The base of a benchtop mixer guides a sprung motor unit and closes the housing below. Datum: bench z = 0, housing centre, y rearward; mm.

- Shell above: carried down to z 11.5, its form is 130 wide and runs from about y -99 to 100; sides leaning in 5.7°. Its rim follows an arc through (y, z) = (-130, 20.5), (-17, 37), (57, 42.5), then a line to (130, 22), the corner rounded by 40. Its 9.2 bosses stand at z 25, at x ±47, y -86.5 and 91.5. A notch in its rear, 28.6 wide at the top and up to z 46.3, leaves 0.3 round the socket's pad.
- Steel plate below, top at z 19.5; M4 screws join plate and shell through the base.
- Guides at (±43, 20): bushes 12 outside, 10 long; two right, one left. Rubber buffers bear on this piece at z 30.5, from below, and 61, from above.
- Springs round the guides, 19.4 inside, 22 outside, standing at z 43.
- Motor 42 square at (0, 20), down to z 21.5.
- M4 adjusting screw at (-2, -18.65), tip at z 44.6; its lock nut bears on this piece at z 33, from below.
- Supply socket, M8 thread, at (0, 95, 36), facing rearward, 2° down.
- Wires rise at the front. The control panel's board, 72 wide, dips into the deck there, down to z 28.6 at y -80.
- 57 N sideways per right bush; spills.
- 3,000 a year.

The guides, spring seats and adjusting screw must keep their places relative to each other, so they belong in one stiff piece. At 3,000 a year a die-casting tool is reasonable, and A380 fills thin walls.

The casting is open below. Its skirt is about 2.8 mm thick and stands 3 mm outside the shell. The deck is 4 mm thick and steps up 1.5 mm inside the shell's rim at the sides and rear, so a spill on the seam there meets a step. Round the socket's pad there is no step: the 0.3 mm gap to the shell is only about 1.5 mm deep at the top and opens above the socket's nut and terminals. So a 2 mm bead of silicone is laid along the pad's top and down its sides to the seam, and the shell is set on while the bead is wet. The pad's sides lean in by 1.5 mm over 20 mm, so the notch closes on the bead as it comes down and leaves enough to fill the gap; the excess is wiped off. The silicone is a neutral-curing one, because the acid from the common kind would corrode the terminals. To lift the shell again, the bead is cut with a thin blade, and a new one is laid afterwards.

The guide bosses are 17.5 mm across at the top and widen with draft, yet still clear the springs' 19.4 mm bore. They are cast with tapered cores from both ends, then bored in line to 11.8 mm and reamed to 12 mm, because cast holes would not align the bushes, and the cores leave up to 1.9 mm on the diameter, too much for a reamer alone.

A 48 mm window leaves 3 mm round the motor, and a front window, 74 mm wide, passes the wires and leaves 1 mm each side of the panel's board. Corner bosses stand on the steel plate, so the M4 screws clamp solid metal. A pad rises round the socket, and a slide forms its stepped hole from the rear.

The model, in build123d:

```python
"""Base."""

import math
from functools import cache
from itertools import accumulate
from build123d import *

CUT = Mode.SUBTRACT
KEEP = Mode.INTERSECT
ROWS = [(-102.5, 0, -87.5, 0), (-95, 26.5, -79.5, 26.5), (-84, 58.5, -67.5, 58.5), (-70, 90, -54, 88.5), (-61, 107, -47.5, 100),
        (-52, 115.5, -40.5, 106.5), (-38, 119, -29, 110), (-14, 121, -10, 111.5), (17, 122.5, 17, 112.5), (49, 120.5, 43, 111.5),
        (69, 119, 58, 110), (80.5, 116.5, 67, 108), (87, 110, 72.5, 103.5), (90, 98, 75.5, 93.5), (95.5, 58, 80.5, 58), (100.5, 0, 85.5, 0)]
FLANK_X, FLANK_Y, FLANK_R, FLANK_LEAN = 65, 5, 520, 5.7  # widest place at the bottom, bow in plan, lean
EDGE_X, EDGE_LEAN, EDGE_R = 53.5, 0.08, 4  # where front, roof and rear meet the bevels
RIM = [(-130, 20.5), (-17, 37), (57, 42.5), (130, 22)]  # seam between shell and base
BOTTOM = 11.5
WALL = 2.5
LEDGE = 3
STEP = 1.5
AXIS_Y = 20
AXIS = (0, AXIS_Y)
CORNERS = [(x, y) for x in (-47, 47) for y in (-86.5, 91.5)]
CORNER_SEAT = 25
BALLAST_T = 8
PAD_W, PAD_TOP = 28, 46  # raised pad round the supply socket
SOCKET = Plane((0, 95, 36), (1, 0, 0), (0, math.cos(math.radians(2)), -math.sin(math.radians(2))))  # the pad's inner face
SOCKET_SEAT = 3.4
TIE_X = 26
TIE_Y = -36
TIE_W = 16
TOUCH = 1.5
PLATE_Z = 64
PLATE_T = 4
TAB_Y = -32
GUIDE_X = 43
GUIDE_L = 35
GUIDES = [(GUIDE_X, 0), (-GUIDE_X, 0)]
BUSH_D = 12
BOSS_D = 17.5
BUFFER_T = 1.5
BOSS_LOW, BOSS_TOP = PLATE_Z - GUIDE_L + BUFFER_T, PLATE_Z - TOUCH - BUFFER_T
BOSS_WAIST = (BOSS_LOW + BOSS_TOP) / 2
SPRING_SEAT = 43
SPRING_D = 22
MOTOR_W = 42
SWITCH_Z = 52
SWITCH_W = 5.3
PLUNGER_X = -2
PLUNGER_TIP = 7.2
SWITCH_Y = TAB_Y - PLATE_T - SWITCH_W / 2
TRIP_AT = (PLUNGER_X, SWITCH_Y)
TRIP_GAP = 0.2
TRIP_NUT = 33
TRIP_Z = SWITCH_Z - PLUNGER_TIP - TRIP_GAP
TRIP_BOSS = TRIP_Z - 2.5


def turn(*points, mode=Mode.ADD):
    """Revolves a half section of (radius, z) points about Z."""
    add(Solid.revolve(Face(Wire.make_polygon([(r, 0, z) for r, z in points])), 360, Axis.Z), mode=mode)


def rod(d, z0, z1, draft=0, mode=Mode.ADD):
    """A round of diameter d at z0, which narrows by draft toward z1."""
    turn((0, z0), (d / 2, z0), (d / 2 - abs(z1 - z0) * math.tan(math.radians(draft)), z1), (0, z1), mode=mode)


def about(centre, points):
    return [(centre[0] + x, centre[1] + y) for x, y in points]


def flank(y, z):
    return FLANK_X - FLANK_R + math.sqrt((FLANK_R - (z - BOTTOM) * math.tan(math.radians(FLANK_LEAN))) ** 2 - (y - FLANK_Y) ** 2)


@cache
def hull(inset):
    """The housing's form, moved in by inset: a band over front, roof and rear, a bevel each side, and two bowed, leaning flanks."""
    steps = [0, *accumulate(math.dist(a[:2], b[:2]) for a, b in zip(ROWS, ROWS[1:]))]
    rail = lambda points: Wire([Edge.make_spline(points, parameters=steps), Edge.make_line(points[-1], points[0])])
    outline = Edge.make_spline([(0, y, z) for y, z, _, _ in ROWS], parameters=steps)
    edge, crease = [], []
    for y, z, cy, cz in ROWS:
        inward = outline.tangent_at(Vector(0, y, z)).cross(Vector(1, 0, 0)) * inset
        edge.append(Vector(EDGE_X - EDGE_LEAN * z - 0.65 * inset, y, z) + inward)
        crease.append(edge[-1] + (Vector(flank(cy, cz) - inset, cy, cz) + inward * 0.3 - edge[-1]) * 1.15)
    half = [edge, crease, [Vector(80, p.Y, p.Z) for p in crease]]
    band = Solid.make_loft([rail([Vector(-p.X, p.Y, p.Z) for p in row]) for row in half[::-1]] + [rail(row) for row in half], ruled=True)
    radius, rise = FLANK_R - inset, 120
    cone = Solid.make_cone(radius, radius - rise * math.tan(math.radians(FLANK_LEAN)), rise, Plane((FLANK_X - FLANK_R, FLANK_Y, BOTTOM), (0, 1, 0)))
    body = band.intersect(cone).solids()[0].intersect(cone.mirror(Plane.YZ)).solids()[0]
    return body.fillet(EDGE_R - inset, sorted((e for e in body.edges() if e.length > 300), key=lambda e: abs(e.center().X))[:2])


@cache
def under_rim(lift):
    """All that lies under the seam, raised by lift."""
    with BuildPart() as part:
        with BuildSketch(Plane.YZ.shift_origin((0, 0, lift))) as side:
            with BuildLine():
                ThreePointArc(*RIM[:3])
                Polyline(RIM[2], RIM[3], (RIM[3][0], -20), (RIM[0][0], -20), RIM[0])
            make_face()
            fillet(side.vertices().sort_by(Axis.Y)[-1], 40)
        extrude(amount=120, both=True)
    return part.part


def pad_form(grow=0):
    """The socket's pad, seen from the rear."""
    with BuildPart() as part:
        with BuildSketch(Plane.XZ.offset(-88)) as rear:
            half = PAD_W / 2 + grow
            Polygon((-half - 1.5, 26), (half + 1.5, 26), (half, PAD_TOP + grow), (-half, PAD_TOP + grow), align=None)
            fillet(rear.vertices().group_by(Axis.Y)[-1], 3 + grow)
        extrude(amount=-16)
    return part.part


def plinth(inset, lift):
    """The housing's form under the seam with its creases rounded, and the edges round its top."""
    with BuildPart() as part:
        add(hull(inset))
        add(under_rim(lift), mode=KEEP)
        fillet([e for e in part.edges() if abs(e.tangent_at(0.5).Z) > 0.8 and abs(e.center().X) > 55 - inset], 15)
    top = part.faces().filter_by(lambda f: f.normal_at().Z > 0.9)
    return part.solid(), [e for e in top.edges() if abs(e.center().X) > 1 or abs(e.center().Y) > 90]


@cache
def base_casting():
    (outside, ledge), (inside, corner) = plinth(-LEDGE, 0), plinth(-0.2, -WALL)
    with BuildPart() as hollow:
        add(inside.fillet(1.5, corner))
        with BuildSketch(Plane.XY.offset(BOTTOM + BALLAST_T)):  # bosses that stand on the ballast
            with Locations(*[(x + math.copysign(6, x), y + math.copysign(6, y)) for x, y in CORNERS]):
                RectangleRounded(27, 27, 7.5)
        extrude(amount=20, taper=-2, mode=CUT)
        with Locations(*about(AXIS, GUIDES)):
            rod(BOSS_D, BOSS_LOW, SPRING_SEAT, -3, mode=CUT)
        with Locations(*about(AXIS, [TRIP_AT])):
            rod(9, TRIP_NUT, TRIP_BOSS, -3, mode=CUT)
    with BuildPart() as deck:
        add(hull(WALL + 0.4))
        add(under_rim(STEP), mode=KEEP)
        split(bisect_by=Plane.XZ.offset(79), keep=Keep.BOTTOM)
    with BuildPart() as pad:  # its top and sides are sealed to the shell with silicone
        add(hull(-LEDGE))
        add(pad_form(), mode=KEEP)
        split(bisect_by=SOCKET)
        split(bisect_by=Plane((0, 97, PAD_TOP), z_dir=(0, -1, -1.2)))
    with BuildPart() as part:
        add(outside.chamfer(LEDGE - 0.2, None, ledge))
        add(deck.part)
        with Locations(*about(AXIS, GUIDES)):  # bosses for the guides, and seats for the springs round them
            rod(BOSS_D, BOSS_TOP, SPRING_SEAT, -1.5)
            rod(SPRING_D + 1, SPRING_SEAT, SPRING_SEAT - 4, -3)
        with Locations(*about(AXIS, [TRIP_AT])):  # boss for the trip screw
            rod(9, TRIP_BOSS, TRIP_BOSS - 5, -3)
        add(hollow.part, mode=CUT)
        with BuildSketch(Plane.XY.offset(24)):  # windows for panel, motor and socket, and holes for the cable ties
            for y, w, d in [(-68.5, 74, 47), (AXIS_Y, MOTOR_W + 6, MOTOR_W + 6), (85, 36, 19)]:
                with Locations((0, y)):
                    RectangleRounded(w, d, 4)
            with Locations((-TIE_X, TIE_Y), (TIE_X, TIE_Y)), GridLocations(TIE_W, 0, 2, 1):
                Circle(2)
        extrude(amount=25, taper=-2, mode=CUT)
        add(pad.part)
        with Locations(*CORNERS):
            rod(10.2, CORNER_SEAT, 40, -3, mode=CUT)
            rod(4.5, CORNER_SEAT, BOTTOM, -3, mode=CUT)
        with Locations(*about(AXIS, GUIDES)):
            rod(BUSH_D - 0.6, BOSS_TOP, BOSS_WAIST, 2.5, mode=CUT)
            rod(BUSH_D - 0.6, BOSS_LOW, BOSS_WAIST, 2.5, mode=CUT)
        with Locations(SOCKET):
            rod(8.2, -1, SOCKET_SEAT, -3, mode=CUT)
            rod(10.8, SOCKET_SEAT, 10, -5, mode=CUT)
    return part.part


with BuildPart() as part:
    add(base_casting())
    with Locations(*about(AXIS, GUIDES)):
        rod(BUSH_D, BOSS_LOW, BOSS_TOP, mode=CUT)
    with Locations(*about(AXIS, [TRIP_AT])):
        rod(4, 25, TRIP_BOSS, mode=CUT)

result = part.part
```
